Please design the metering roller for a fertilizer spreader that serves one plant row. It turns in a plastic housing with a 50 mm bore, 70 mm long. Granules fall in from above through a 25 mm hole at mid-length, and a brush strikes off the surplus. The roller must deliver at least 14 cm³ per turn, at up to 100 rpm.

Three rollers share one 10 mm hexagon shaft of stainless steel and must be fixed on it. One small motor with 1 N m drives them, so they should not all close their pockets at the same moment. Fertilizer is salty and draws water. The yearly number is 600.

Acetal doesn't corrode in fertilizer and runs dry in a plastic housing. The roller is turned to 49.7 mm, which leaves 0.15 mm all round, and is as long as its housing, 70 mm.

Five round cells are drilled at mid-length. They are 20 mm wide, so the 25 mm inlet covers each one fully, and 8.9 mm deep to the shoulder of the drill's point. Each holds about 3.2 cm³, together 16 cm³ a turn. Plain drilled pockets need no special cutter.

The broached hexagon is 9.94 mm across flats, a light press on the shaft, and an M5 set screw 25 mm from the middle, clear of the cells, locks the roller. Five cells on a six-sided shaft also solve the motor's problem. Mounted 120 degrees apart, the three rollers are a third of a cell pitch out of step, so they close their cells in turn.

CAD program (build123d, mm):

```python
"""Cell roller."""

from build123d import *

CENTRE = [(0, 0)]
EDGE, BROKEN_EDGE, LATHE_LENGTH = 0.5, 0.35, 650  # lead-in on every turned edge; the break on shafts that are too long to turn, and on cut edges that a hand meets
PRESS = 0.03  # interference of pressed seats
METER = (70, 80, 90)
CELL_ROLLER_D = 50
CELL = (5, 20, 9)
METER_HEX = 10
CELL_SCREW_AT = (0, 25)
CELL_ROLLER = (-METER[0] / 2, [(CELL_ROLLER_D - 0.3, METER[0] / 2)], [(9.5, METER[0] / 2)])


def outline(corners, plane=Plane.XY):
    """A polygon; a corner (x, y, r) is rounded."""
    with BuildSketch(plane) as sketch:
        Polygon(*[c[:2] for c in corners], align=None)
        for x, y, radius in [c for c in corners if len(c) == 3]:
            fillet(sketch.vertices().sort_by_distance((x, y, 0))[0], radius)
    return sketch.sketch


def stepped(start, steps):
    """Corners (r, z) of steps (diameter, end) and cones (diameter, diameter, end)."""
    corners = []
    for *diameters, end in steps:
        corners += [p for p in ((diameters[0] / 2, start), (diameters[-1] / 2, end)) if p not in corners[-1:]]
        start = end
    return corners


def turned_corners(profile):
    """The half section of (start, outer steps, inner steps), with lead-ins on its square outside edges."""
    start, outer, inner = profile
    ring = stepped(start, outer) + stepped(start, inner or [(0, outer[-1][-1])])[::-1]
    corners, edge = [], BROKEN_EDGE if outer[-1][-1] - start > LATHE_LENGTH else EDGE
    for a, b, c in zip(ring[-1:] + ring, ring, ring[1:] + ring[:1]):
        into, out = Vector(b) - Vector(a), Vector(c) - Vector(b)
        if b[0] and into.cross(out).Z > 0 and abs(into.dot(out)) < 1e-6 and min(into.length, out.length) > 2 * EDGE:
            corners += [tuple(Vector(b) + way.normalized() * edge)[:2] for way in (-into, out)]
        else:
            corners.append(b)
    return corners


def half_section(profile):
    return outline(turned_corners(profile), Plane.XZ)


def posts(points, diameter, z0, z1, plane=Plane.XY, mode=Mode.ADD):
    with Locations(*[plane.location * Pos(x, y, (z0 + z1) / 2) for x, y in points]):
        Cylinder(diameter / 2, abs(z1 - z0), mode=mode)


def holes(points, diameter, z0, z1, plane=Plane.XY):
    posts(points, diameter, z0, z1, plane, Mode.SUBTRACT)


def blind_holes(points, diameter, z0, z1, plane=Plane.XY):
    """Holes that end in the drill's point beyond z1."""
    tip = z1 + 0.3 * diameter * (1 if z1 > z0 else -1)
    drill = Solid.revolve(outline([(0, z0), (diameter / 2, z0), (diameter / 2, z1), (0, tip)], Plane.XZ).face(), 360, Axis.Z)
    add([plane.location * Pos(x, y) * drill for x, y in points], mode=Mode.SUBTRACT)


def hexagon(flats, plane=Plane.XY):
    with BuildSketch(plane) as sketch:
        RegularPolygon(flats / 2, 6, major_radius=False)
    return sketch.sketch


count, diameter, depth = CELL
with BuildPart() as roller:
    revolve(half_section(CELL_ROLLER), Axis.Z)
    extrude(hexagon(METER_HEX - 2 * PRESS), METER[0], both=True, mode=Mode.SUBTRACT)
    holes([CELL_SCREW_AT], 5, 0, CELL_ROLLER_D, Plane.XZ)
    for k in range(count):
        blind_holes(CENTRE, diameter, CELL_ROLLER_D, CELL_ROLLER_D / 2 - depth, Plane.YZ.rotated((0, 0, 360 * k / count)))

result = roller.part
```
